Two flat battery rolls lie face to face and must stay together while a film bag is folded up round them and they are then slid into a can.

- The pair measures 170 x 54.5 mm in plan and 123.6 mm in height. Each roll's ends are rounded to a 13.6 mm radius.
- The bag is 170.6 x 55 mm inside, so there is about 0.26 mm of room on each broad face.
- The outermost layer of the rolls is thin porous plastic film, which must not be cut or creased.
- The part stays in the cell, in carbonate electrolyte, for 15 years, and must not conduct.
- Two are used per cell, one low and one high: 4,000,000 a year.

With 0.26 mm to spare, a clip or moulded band is too thick. Adhesive PET film, 0.1 mm thick, leaves about 0.16 mm on each broad face. It does not conduct, and it has no hard edge to mark the porous film.

It is wound once round both rolls as a closed band 20 mm high. At the ends it follows the outer roundings and runs straight across the valley between the rolls, so it pulls them together without being pressed into the gap.

Two such bands cover 40 of the 123.6 mm of height, and the rest of the rolls' sides stays free.

The model, in build123d:

```python
"""Roll tape."""

from build123d import *

FILM = 0.1
BAND_W = 20
TURNS, BANDS = 38, 5  # the negative has one turn more; the dry rolls leave 7 % of the can's depth to swell into
POSITIVE_T, NEGATIVE_T, SEPARATOR_T = 0.18, 0.12, 0.02  # coated on both faces
ROLL_W = 170
EYE = 1
POSITIVE_BAND = TURNS * POSITIVE_T / BANDS
NEGATIVE_BAND = (TURNS + 1) * NEGATIVE_T / (BANDS + 1)
SEPARATOR_BAND = (TURNS + 2) * SEPARATOR_T / (BANDS + 1)
BAND_PITCH = POSITIVE_BAND + NEGATIVE_BAND + 2 * SEPARATOR_BAND
NEGATIVE_RADII = [EYE / 2 + SEPARATOR_BAND + k * BAND_PITCH for k in range(BANDS + 1)]
ROLL_R = NEGATIVE_RADII[-1] + NEGATIVE_BAND + SEPARATOR_BAND

with BuildPart() as tape:
    with BuildSketch():
        RectangleRounded(ROLL_W + 2 * FILM, 4 * ROLL_R + 2 * FILM, ROLL_R + FILM)
        RectangleRounded(ROLL_W, 4 * ROLL_R, ROLL_R, mode=Mode.SUBTRACT)
    extrude(amount=BAND_W)

result = tape.part
```
